Six cables rise through the hollow centre of a robot's swivel drive. Around them a gear shaft spins at up to 990 rpm in grease. Something must keep cables and grease apart.

Depths count from the top face of the turret:
- The turret has a 70 mm bore from 0 to 33 mm deep, open at the top. The guard is fixed there and turns with the turret.
- The spinning shaft has a 76 mm bore, from 72 to 188 mm deep. It must never be touched.
- A lip seal for a 70 mm shaft sits from 196 to 206 mm deep, in a part that turns with the turret. The drive ends at 208 mm.
- The cables fill a circle of 52 mm, and a rubber grip round them needs a few millimetres more at the top.
- Cables are drawn through with their plugs on, so no edge may cut them.
- 300 a year.

I make a plain steel tube, turned from S355 and blackened. The seat and the seal both ask for 70 mm, so one outside diameter serves the whole length, a few hundredths under size to slide into the turret with retaining compound. The compound also seals that end, and no shoulder is needed.

The outside leaves 3 mm to the spinning bore all round. Inside I take 60 mm: the cables' 52 mm circle then has 4 mm round it for the rubber grip. The wall is 5 mm, stiff enough to stand free for 175 mm below its seat.

The length is 208 mm, from the turret's top face to the end of the drive, so the seal's lip sits on full metal 2 mm clear of the end. All four edges have 1 mm chamfers. Outside they lead the tube into its seat; inside they spare the cables. For the seal they are too short and steep: its lip wants the tube's end about 4 mm smaller in diameter, and the chamfer takes off 2 mm. So the seal and the tube are brought together over a thin fitting cone, which keeps the lip from being cut or folded back.

The model, in FreeCAD:

```python
"""Cable sleeve. It stands along z, which counts up from the floor: the turret's top face, where the depths begin, is at z = 338, and the drive ends at z = 130."""

import FreeCAD as App
import Part
from FreeCAD import Vector

J1_OUTPUT_Z0 = 130
SLEEVE_D, SLEEVE_BORE = 70, 60
CROWN_Z = 338


def spigot(d):
    """A pilot's clearance comes off the shaft, and grows with its size."""
    return round(0.9995 * d - 0.02, 2)


def stepped(start, d, end, bore=False, chamfer=0.5):
    """The outside or the bore of a turned piece as (diameter, station), with its edges broken."""
    side = -1 if bore else 1
    broken = d - side * 2 * chamfer
    return [(broken, start), (d, start + chamfer), (d, end - chamfer), (broken, end)]


def turned(profile):
    """Revolves a closed profile of (diameter, station) about z."""
    points = [Vector(d / 2, 0, s) for d, s in profile]
    section = Part.Face(Part.makePolygon(points + points[:1]))
    return section.revolve(Vector(0, 0, 0), Vector(0, 0, 1), 360)


outside = stepped(J1_OUTPUT_Z0, spigot(SLEEVE_D), CROWN_Z, chamfer=1)
inside = stepped(J1_OUTPUT_Z0, SLEEVE_BORE, CROWN_Z, bore=True, chamfer=1)

sleeve = turned(outside + inside[::-1])

result = sleeve
Part.show(result)
```
